- Needed: 100,000 a year, for a 12 V holding electromagnet potted in a steel cup.
- Carries 1,100 turns of wire, 0.144 mm over the enamel, with both wire ends brought out toward the cup's floor.
- Datum: the cup's axis and floor (z = 0). The lead hole is at 0°.
- Cup: centre post 8 mm across, inside wall 17.6 mm, 0.3 mm radii at the floor. The resin's surface is at z = 12 and must cover the part.
- Floor hole for location: 1.5 mm across, 1.2 mm deep, at radius 6.4 mm and 180°.
- An insulating film 0.1 mm thick lies between this part and the floor.
- Two leads, 1.2 mm over the insulation, enter side by side through a 3 mm hole centred at z = 1.2. They hang below the coil as it is lowered in.
- Each lead is soldered to one wire end. The joints, 1 mm thick and 2.2 mm long, need 0.5 mm of space all round and must be kept apart.
- Resin poured from above must reach the floor.
- Up to about 100 °C, and brief soldering heat.

This is a coil former and a wiring tray in one, so I mould it in PBT-GF30, which insulates and stands the heat.

The 8.3 mm bore slides over the post, and 17.2 mm flanges clear the wall by 0.2 mm. Between them, 7.5 mm takes 50 turns a layer. The 22 layers build up 3.2 mm on a 10 mm barrel, inside the 3.6 mm available.

Under the rear flange lies a tray 2.2 mm deep. It is open for 65° to each side of the lead hole, so the leads can hang through. At 90° to each side a rib with a 1.1 mm slot pinches the 1.2 mm lead and centres its joint, with 0.6 mm above and below. A partition separates the two pockets and carries a 1.2 mm peg, which turns the opening to the hole within 3°.

Small posts tie off the wire ends, which pass through slots in the flange. Notches in both flanges let resin down and air up. The gate sits on a 0.4 mm flat, so its scar can't touch the wall.

CAD program (build123d, mm):

```python
"""Bobbin. Coil former with the leads' tray; z = 0 is the tray's rim, which faces the groove's floor."""

from math import cos, radians, sin, tan
from build123d import *

POT_D = 20
POST_D = 8  # centre pole
GROOVE_D = 17.6  # inside of the rim pole
PEG_HOLE_D = 1.5  # in the groove's floor, opposite the lead hole
GROOVE_MID_R = (POST_D + GROOVE_D) / 4
BOBBIN_WALL = 0.8  # the thinnest wall that PBT-GF30 fills
BORE_PLAY = 0.3  # on diameter; the post centres the bobbin
FLANGE_PLAY = 0.4  # on diameter
BOBBIN_BORE = POST_D + BORE_PLAY
FLANGE_D = GROOVE_D - FLANGE_PLAY
BARREL_D = 10  # and the collar
TRAY_H = 2.2
WINDOW_W = 7.5  # between the flanges' rims
BOBBIN_L = TRAY_H + WINDOW_W + 2 * BOBBIN_WALL
BOBBIN_FILLET = 0.25  # inside corners
WALL_TAPER = 0.05  # draft of collar, skirt and the flanges' inner faces
BORE_DRAFT = 0.5  # degrees, from the middle to both ends
RIB_DRAFT = 1  # degrees
LEAD_IN = 0.3  # chamfers that find the pot and clear its root radii
RIB_L = (FLANGE_D - BARREL_D) / 2  # from the middle of the collar to the middle of the skirt
ENTRY_ANGLE = 65  # to each side of the lead hole the tray is open, so that the leads hang under the coil as it goes in
GRIP_ANGLE = 90  # to each side a slotted rib holds a lead by its insulation
GRIP_W = 1.1  # pinches the lead by 0.1
ANCHOR_ANGLE = 138  # to each side the winder ties one end of the wire to a post
ANCHOR_H = 1.8
WIRE_SLOT_ANGLE = 156  # to each side a slot lets that end out of the winding, and resin into the pocket
WIRE_SLOT_W = 1
WIRE_SLOT_R = 5.3  # its inner end, just clear of the barrel's fillet
PARTITION_T = 1.4  # parts the two pockets and carries the peg
PEG_D = PEG_HOLE_D - BORE_PLAY  # turns the tray's entry to the lead hole, within 3 degrees
PEG_L = 1.1
RESIN_NOTCHES = 4  # let resin in and air out past the flanges
RESIN_NOTCH_ANGLE = 45
RESIN_NOTCH_D = 2.4
RESIN_NOTCH_DEPTH = 0.7
GATE_FLAT = 0.4  # on the front flange's rim; it keeps the gate's scar clear of the pot
GATE_ANGLE = -90  # where the mould's slides meet, between two notches
GATE_R = FLANGE_D / 2 - GATE_FLAT
JOINT_R = 6.3
FROM_EDGE = (Align.MIN, Align.CENTER)
SIDES = (1, -1)


def polar(radius, angle, z=0):
    return Vector(radius * cos(radians(angle)), radius * sin(radians(angle)), z)


def rims(part, diameter, z):
    """The round edges of that diameter at that height."""
    level = part.edges().filter_by(GeomType.CIRCLE).filter_by_position(Axis.Z, z - 0.01, z + 0.01)
    return level.filter_by(lambda edge: abs(2 * edge.radius - diameter) < 0.01)


def either_side(radius, angle):
    """Two places, so many degrees to each side of the lead hole, with their X outward."""
    return Locations(*[Rot(Z=side * angle) * Pos(X=radius) for side in SIDES])


mouth_d = BOBBIN_BORE + BOBBIN_L * tan(radians(BORE_DRAFT))
barrel, flange, skirt = BARREL_D / 2, FLANGE_D / 2, FLANGE_D / 2 - WALL_TAPER
collar_root, skirt_root = barrel + WALL_TAPER, skirt - BOBBIN_WALL - WALL_TAPER
rear, front = TRAY_H + BOBBIN_WALL, BOBBIN_L - BOBBIN_WALL
notch_r = flange - RESIN_NOTCH_DEPTH + RESIN_NOTCH_D / 2
with BuildPart() as bobbin:
    with BuildSketch(Plane.XZ):
        Polygon((mouth_d / 2, 0), (barrel, 0), (collar_root, TRAY_H),  # collar
                (skirt_root, TRAY_H), (skirt - BOBBIN_WALL, 0), (skirt, 0),  # skirt
                (flange, rear), (barrel, rear + WALL_TAPER), (barrel, front - WALL_TAPER), (flange, front),  # winding space
                (flange, BOBBIN_L), (mouth_d / 2, BOBBIN_L), (BOBBIN_BORE / 2, BOBBIN_L / 2), align=None)
    revolve(axis=Axis.Z)
    fillet(rims(bobbin, BARREL_D, rear + WALL_TAPER) + rims(bobbin, BARREL_D, front - WALL_TAPER), BOBBIN_FILLET)
    fillet(rims(bobbin, 2 * collar_root, TRAY_H) + rims(bobbin, 2 * skirt_root, TRAY_H), BOBBIN_FILLET)
    chamfer(rims(bobbin, mouth_d, 0) + rims(bobbin, mouth_d, BOBBIN_L) + rims(bobbin, 2 * skirt, 0), LEAD_IN)
    # the tray's entry
    with BuildSketch():
        Polygon((0, 0), polar(POT_D * 2, -ENTRY_ANGLE), polar(POT_D * 2, ENTRY_ANGLE), align=None)
    extrude(amount=TRAY_H, mode=Mode.SUBTRACT)
    # ribs across the tray: two grips and the partition
    with BuildSketch():
        with either_side(GROOVE_MID_R, GRIP_ANGLE):
            Rectangle(RIB_L, BOBBIN_WALL)
        with Locations((-GROOVE_MID_R, 0)):
            Rectangle(RIB_L, PARTITION_T)
    extrude(amount=TRAY_H, taper=-RIB_DRAFT)
    # the grips' slots, with a lead-in
    with BuildSketch(Plane.YZ):
        with GridLocations(2 * JOINT_R, 0, 2, 1):
            SlotCenterToCenter(TRAY_H, GRIP_W, rotation=90)
            Trapezoid(GRIP_W + 2 * LEAD_IN, LEAD_IN, 45, align=(Align.CENTER, Align.MIN))
    extrude(amount=BOBBIN_WALL, both=True, mode=Mode.SUBTRACT)
    # posts for the wire's ends
    with BuildSketch(Plane.XY.offset(TRAY_H)):
        with either_side(GROOVE_MID_R, ANCHOR_ANGLE):
            Circle(BOBBIN_WALL / 2)
    extrude(amount=-ANCHOR_H)
    # peg
    with BuildSketch():
        with Locations((-GROOVE_MID_R, 0)):
            Circle(PEG_D / 2)
    extrude(amount=-PEG_L)
    chamfer(rims(bobbin, PEG_D, -PEG_L), LEAD_IN / 2)
    # rear flange: slots for the wire's ends, notches for the resin
    with BuildSketch():
        with either_side(WIRE_SLOT_R, WIRE_SLOT_ANGLE):
            RectangleRounded(flange, WIRE_SLOT_W, BOBBIN_FILLET, align=FROM_EDGE)
        with either_side(notch_r, RESIN_NOTCH_ANGLE):
            Circle(RESIN_NOTCH_D / 2)
    extrude(amount=rear + WALL_TAPER, mode=Mode.SUBTRACT)
    # front flange: notches for the resin, a flat for the gate
    with BuildSketch(Plane.XY.offset(BOBBIN_L)):
        with PolarLocations(notch_r, RESIN_NOTCHES, RESIN_NOTCH_ANGLE):
            Circle(RESIN_NOTCH_D / 2)
        with Locations(Rot(Z=GATE_ANGLE) * Pos(X=GATE_R)):
            Rectangle(2 * GATE_FLAT, flange, align=FROM_EDGE)
    extrude(amount=-BOBBIN_WALL - WALL_TAPER, mode=Mode.SUBTRACT)

result = bobbin.part
```
